This corner joins two frame beams of a spraying drone and carries a folding arm. Take the origin where the beam axes cross, x outward midway between them, z up. The beams are 30 x 60 mm boxes with 2 mm walls, at 135 degrees to x on either side, ending 35 mm from the origin. Two M6 screws pass through each beam's outer wall at mid-height, 10 and 32 mm from its end, and thread into the corner; those on the -y side also hold a leg. The arm turns 135 degrees on a 10 mm pin at x 80, y -24, leaning 5 degrees outward at the top; its knuckle is 46 mm high over the bushes. Disc springs under the pin's nut squeeze the cheeks with 6 kN, so that friction at the bushes holds a folded arm. A parallel 14 mm latch pin at x 68, y 42 is pulled outward with 900 N, and its swing bolt needs 24 degrees of movement. An 11 mm cable runs in along x, held in a rubber bush for a 24 mm bore. Covers fix with M5 above and below, 20 mm from the origin along the beam on the +y side. The rotor lifts 306 N at x 768. It works in wet chemical; 3,000 a year.

The arm's lift is 306 N x 688 mm = 211 N m at the pin, and the pin must stay true to the beams, so I make fork and spigots in one piece. It is forged in 6061-T6, then the fork, spigots and bores are machined. The cheeks stand 46.1 mm apart and about 9 mm thick, thin enough for the springs to close the 0.1 mm of play onto the bushes. A hexagonal pocket holds the bolt head still and leaves 6.4 mm in the top cheek; with the cheeks' middles 54 mm apart, the pin presses there with 3.9 kN, about 61 MPa.

The slot's floor, 25 mm behind the pin, is the flat stop that the latch pulls the arm against. A notch behind the latch pin gives the swing bolt's nut its room. Each spigot is 25.7 x 55.7 mm and 42 mm long, with 0.3 mm of play for adhesive, and two 19 mm bores take out weight; the beam screws' M6 threads cross the 13 mm left between them. The cable passes through a 24 mm bore, flared at the fork.

The upper of the two forged pockets is 15 mm deep and, as a closed cup, would hold about 20 ml of rain and chemical. So a 6 mm drain is drilled from that pocket's floor into the lower pocket at x 27, y 19, where 4 mm of metal stays beside the cable bore.

CAD program (build123d, mm):

```python
"""Front left corner."""

import math
from functools import cache
from build123d import *

CUT, KEEP = Mode.SUBTRACT, Mode.INTERSECT
FORGE_DRAFT = 3
CLEAR = {2.9: 3.4, 3: 3.4, 4: 4.5, 5: 5.5, 6: 6.6, 8: 8.4}  # clearance holes by screw
SIDES = (1, -1)
FRAME_Z = 712
BEAM_W = 30
BEAM_H = 60
BEAM_WALL = 2
FRAME_BOTTOM = FRAME_Z - BEAM_H / 2
SHOULDER, SPIGOT_L, SPIGOT_R, SPIGOT_PLAY = 35, 42, 3, 0.3
SPIGOT_W, SPIGOT_H = BEAM_W - 2 * BEAM_WALL - SPIGOT_PLAY, BEAM_H - 2 * BEAM_WALL - SPIGOT_PLAY
SPIGOT_SCREWS = (10, 32)
LIGHTEN_D, LIGHTEN_Z, LIGHTEN_DEPTH = 19, 16, 46
STOCK, FORGE_R = 1.5, 2
CORNER_HALF = 17
CORNER_NOSE = [(2, -22, 8), (48, -42, 5), (48, 27, 5), (2, 22, 8)]
CORNER_POCKET, CORNER_POCKET_DEPTH = [(-8, -8, 6), (35, -31, 6), (35, 20, 6), (2, 16, 6), (-8, 8, 6)], 15
POCKET_DRAIN, POCKET_DRAIN_D = (27, -19), 6  # y changes sign when the corner is mirrored
COVER_SCREW_IN = 20
COVER_TAP = 12
HINGE_OUT, HINGE_SIDE, DIHEDRAL = 80, 24, 2
SKEW = {"front": -7, "rear": 11}
FORK_PLAN = [(38, -40, 6), (52, -54, 8), (86, -54, 8), (101, 0, 10), (101, 39, 8), (70, 39, 10), (52, 30, 10), (38, 30, 6)]
FORK_GAP, FORK_H, FORK_BACK, FORK_TIP = 46.1, 64, 25, 14
HINGE_D = 10
NUT_AF = 16.5
NUT_POCKET = 2.5
CABLE_BORE = 24
CABLE_FLARE = 6
LATCH_X = -12
LATCH_Y = -66
TRUNNION_D = 14
NUT_ROOM = (-31.5, LATCH_Y + 1.6, 20)
GEAR_D = 25
GEAR_WALL = 1.5
SKID_SLEEVE_D = 42
SKID_Z = SKID_SLEEVE_D / 2
LEG_LEAN = 18.5
TEE_FLOOR = 16
TEE_BOLT = 38
LEG_RUN = (FRAME_BOTTOM - SKID_Z) / math.cos(math.radians(LEG_LEAN))
LEG_FLOOR = 9
LEG_BOLT = 40
LEG_L = LEG_RUN - LEG_FLOOR - TEE_FLOOR
BRACE_Z = 305
BRACE_RUN = (BRACE_Z - SKID_Z) / math.cos(math.radians(LEG_LEAN))
CROSS_RUN = 248
STAY_Z = 452
STAY_RUN = (STAY_Z - SKID_Z) / math.cos(math.radians(LEG_LEAN))


def sin(degrees):
    return math.sin(math.radians(degrees))


def cos(degrees):
    return math.cos(math.radians(degrees))


def tan(degrees):
    return math.tan(math.radians(degrees))


def level(z):
    return Plane.XY.offset(z)


def outline(points, plane=Plane.XY):
    """Sketch of a polygon; a third number rounds that corner."""
    with BuildSketch(plane) as drawn:
        Polygon(*[p[:2] for p in points], align=None)
        for x, y, radius in (p for p in points if len(p) > 2):
            fillet(drawn.vertices().sort_by_distance((x, y, 0))[0], radius)
    return drawn.sketch


def discs(points, diameter, plane=Plane.XY):
    """Sketch of equal circles."""
    with BuildSketch(plane) as drawn:
        with Locations(*points):
            Circle(diameter / 2)
    return drawn.sketch


def panel(length, width, radius=0, at=(0, 0), plane=Plane.XY):
    """Sketch of a rectangle, with round corners if a radius is given."""
    with BuildSketch(plane) as drawn:
        with Locations(at):
            RectangleRounded(length, width, radius) if radius else Rectangle(length, width)
    return drawn.sketch


def section(points):
    """Sketch of a half section (radius, height), to revolve about z."""
    return outline(points, Plane.XZ)


def ring(bore, outside, low, high):
    return section([(bore / 2, low), (outside / 2, low), (outside / 2, high), (bore / 2, high)])


def downward(sketch):
    """The same sketch facing the other way, for a drafted extrusion to that side."""
    return [-face for face in sketch.faces()]


def peg(start, way, diameter, length, draft=0, mode=Mode.ADD):
    """A round boss or hole from a point along a direction, narrowing by its draft."""
    with Locations(Plane(start, z_dir=way).location):
        if draft:
            Cone(diameter / 2, diameter / 2 - length * tan(draft), length, align=ON_END, mode=mode)
        else:
            Cylinder(diameter / 2, length, align=ON_END, mode=mode)


def block(xs, ys, zs, mode=Mode.ADD, frame=Location()):
    """A box between two x, two y and two z of a frame."""
    with Locations(frame * Pos(sum(xs) / 2, sum(ys) / 2, sum(zs) / 2)):
        Box(abs(xs[1] - xs[0]), abs(ys[1] - ys[0]), abs(zs[1] - zs[0]), mode=mode)


def blind_thread(start, way, size, depth):
    """A tapped blind hole, with the tap drill three pitches deeper."""
    peg(start, way, size, depth, mode=CUT)
    peg(start, way, size - PITCH[size], depth + 3 * PITCH[size], mode=CUT)


ON_END = (Align.CENTER, Align.CENTER, Align.MIN)
PITCH = {3: 0.5, 4: 0.7, 5: 0.8, 6: 1, 8: 1.25, 10: 1.5}
X = Vector(1, 0, 0)
Z = Vector(0, 0, 1)
FAR = 200


def fork_frame(end, hand=1):
    """The hinge in a corner's coordinates: z along the pin, x out along the cheeks."""
    return Pos(HINGE_OUT, hand * HINGE_SIDE, 0) * Rot(0, -DIHEDRAL - SKEW[end], 0)


def spigot_plane(side):
    """The shoulder that a beam stops on: its normal runs into the beam."""
    way = Vector(-cos(45), side * sin(45), 0)
    return Plane(way * SHOULDER, x_dir=(cos(45), side * sin(45), 0), z_dir=way)


def forged(plan, height):
    """A lump of a forging: drafted both ways from the parting, with round edges."""
    with BuildPart() as part:
        extrude(plan, height / 2, taper=FORGE_DRAFT)
        fillet(part.edges().group_by(Axis.Z)[-1], FORGE_R)
        mirror(about=Plane.XY)
    return part.part


@cache
def corner_forging(end):
    def leg(side, across):
        tip = spigot_plane(side).from_local_coords((across, 0, SPIGOT_L + 2 * STOCK))
        return tip.X, tip.Y, 5

    plan = [*CORNER_NOSE, leg(1, CORNER_HALF), leg(1, -CORNER_HALF), (-CORNER_HALF / cos(45), 0, 6), leg(-1, -CORNER_HALF), leg(-1, CORNER_HALF)]
    with BuildPart() as part:
        extrude(outline(FORK_PLAN), FORK_H * 0.75, taper=FORGE_DRAFT)
        mirror(about=Plane.XY)
        block((-FAR, FAR), (-FAR, FAR), (-FORK_H / 2, FORK_H / 2), KEEP, fork_frame(end))
        cheeks = part.faces().sort_by(Axis.Z)
        fillet(cheeks[0].edges() + cheeks[-1].edges(), FORGE_R)
        add(forged(outline(plan), BEAM_H))
        extrude(downward(outline(CORNER_POCKET, level(BEAM_H / 2))), CORNER_POCKET_DEPTH, taper=2 * FORGE_DRAFT, mode=CUT)
        extrude(outline(CORNER_POCKET, level(-BEAM_H / 2)), CORNER_POCKET_DEPTH, taper=2 * FORGE_DRAFT, mode=CUT)
        floors = [f for f in part.faces().filter_by(Plane.XY) if abs(f.center().Z) < BEAM_H / 2 - 1]
        fillet([e for f in floors for e in f.edges()], 3)
    return part.part


@cache
def corner(end):
    fork = fork_frame(end)
    with BuildPart() as part:
        add(corner_forging(end))
        block((-FORK_BACK, FAR), (-FAR, FAR), (-FORK_GAP / 2, FORK_GAP / 2), CUT, fork)
        block((FORK_TIP, FAR), (-FAR, FAR), (-FAR, FAR), CUT, fork)
        for at, size in (((0, 0), HINGE_D), ((LATCH_X, LATCH_Y), TRUNNION_D)):
            extrude(discs([at], size, Plane(fork)), FORK_H, both=True, mode=CUT)
        floor, inner, width = NUT_ROOM
        block((floor, 0), (-FAR, inner), (-width / 2, width / 2), CUT, fork)
        peg(Plane(fork).from_local_coords((floor, inner, 0)), Plane(fork).x_dir, width, -floor, mode=CUT)
        with BuildSketch(Plane(fork).offset(FORK_H / 2 - NUT_POCKET)) as pocket:
            RegularPolygon(NUT_AF / 2, 6, major_radius=False)
            fillet(pocket.vertices(), 1.6)
        extrude(amount=2 * NUT_POCKET, mode=CUT)
        for side in SIDES:
            seat = spigot_plane(side)
            with BuildSketch(seat):
                Rectangle(2 * CORNER_HALF + 2, BEAM_H + 2)
                RectangleRounded(SPIGOT_W, SPIGOT_H, SPIGOT_R, mode=CUT)
            extrude(amount=SPIGOT_L, mode=CUT)
            extrude(panel(2 * CORNER_HALF + 2, BEAM_H + 2, plane=seat.offset(SPIGOT_L)), 4 * STOCK, mode=CUT)
            extrude(discs([(0, s * LIGHTEN_Z) for s in SIDES], LIGHTEN_D, seat.offset(SPIGOT_L)), -LIGHTEN_DEPTH, mode=CUT)
            for along in SPIGOT_SCREWS:
                peg(seat.from_local_coords((-SPIGOT_W / 2, 0, along)), seat.x_dir, 6, SPIGOT_W, mode=CUT)
            blind_thread(spigot_plane(-1).z_dir * COVER_SCREW_IN + Z * side * BEAM_H / 2, Z * -side, 5, COVER_TAP)
        peg((HINGE_OUT, 0, 0), -X, CABLE_BORE, HINGE_OUT + SHOULDER + 5, mode=CUT)
        peg(X * (HINGE_OUT - FORK_BACK + 4), -X, CABLE_BORE + 2 * CABLE_FLARE, CABLE_FLARE, 45, CUT)
        peg((*POCKET_DRAIN, BEAM_H / 2), -Z, POCKET_DRAIN_D, BEAM_H, mode=CUT)  # drains the upper pocket into the lower
    return part.part


def pipe(diameter, wall, length, holes=(), hole=CLEAR[5]):
    """A tube along z with cross holes: (height, direction in degrees, and a size if it differs)."""
    with BuildPart() as part:
        revolve(ring(diameter - 2 * wall, diameter, 0, length))
        for z, turn, *size in holes:
            way = Vector(cos(turn), sin(turn), 0)
            peg(Z * z - way * diameter, way, size[0] if size else hole, 2 * diameter, mode=CUT)
    return part.part


LEG_HOLES = [(TEE_BOLT - TEE_FLOOR, 0), (CROSS_RUN - TEE_FLOOR, 90), (BRACE_RUN - TEE_FLOOR, 0), (STAY_RUN - TEE_FLOOR, 90), (LEG_RUN - LEG_BOLT - TEE_FLOOR, 90)]


def make_leg():
    return pipe(GEAR_D, GEAR_WALL, LEG_L, LEG_HOLES)


leg = make_leg()

result = mirror(corner('front'), Plane.XZ)
```
